Design the outer leg of a three-legged transformer core; the same leg must serve left and right. It carries the flux of one coil between two yokes. The datum is the leg's centre.

- Flux density stays below 1.5 T at 4.615 V a turn and 60 Hz, with low loss.
- The coil's tube is 98 mm wide and 136 mm deep inside. Wedges, 1.5 mm thick at the sides and 3 mm at front and rear, fill the space around the leg. A short circuit presses the winding inward with up to 0.57 MPa.
- Each yoke is 130 mm deep and mitred at 45°. The joint runs from 47.5 mm outward at a height of 310 mm to 47.5 mm inward at 215 mm, above and below alike.
- The yokes consist of 60 books, shifted lengthwise by −6, 0 and +6 mm in turn; in the lower yoke this order runs from rear to front, with plus to the right. Where the lower yoke's book shifts outward, the upper one's shifts inward.
- Dry air; 1,200 legs a year.

What fixes the section is the space inside the wedges: 98 − 3 = 95 mm by 136 − 6 = 130 mm. Filled with 416 coated sheets of 0.3 mm, it holds 11,860 mm² of iron and works at 4.615 / (4.44 × 60 × 0.01186) = 1.46 T. The thin sheets limit eddy currents. Their grain runs up the leg, where grain-oriented steel loses least.

Each sheet is a trapezium, 620 mm long on the outer edge and 430 mm on the inner, with both ends sheared at 45° to meet the yokes.

The yokes' joints move by 6 mm from book to book, and back by 12 mm after every third. At 45°, a joint that moves sideways is matched by a leg sheet that moves up or down by the same amount. As the two yokes shift in opposite ways, one move suits both ends. So all sheets are alike, and only their height in the stack changes.

Turned half round, the leg fits the other side. Its flat sides back the wedges when a fault presses on them.

The part in CadQuery (millimetres):

```python
"""Outer leg. As the left leg."""

import cadquery as cq

LEG_W = 95
STACK = 130
WINDOW_H = 430
BOOKS, LAP_STEPS = 60, (-6, 0, 6)  # step lap: books of about seven sheets are shifted lengthwise in turn, so that each bridges its neighbours' mitres
CORE_H = WINDOW_H + 2 * LEG_W


def make_stack(sheet):
    """Books of sheets, whose corners follow from the step of the lap."""
    book = STACK / BOOKS
    stack = cq.Workplane("XZ")
    for k in range(BOOKS):
        shift = LAP_STEPS[k % len(LAP_STEPS)]
        stack = stack.union(
            cq.Workplane("XZ")
            .workplane(offset=k * book - STACK / 2)
            .polyline(sheet(shift))
            .close()
            .extrude(book)
        )
    return stack


half = LEG_W / 2
corners = [(-half, -CORE_H / 2), (half, -WINDOW_H / 2), (half, WINDOW_H / 2), (-half, CORE_H / 2)]

result = make_stack(lambda shift: [(x, z - shift) for x, z in corners])
```
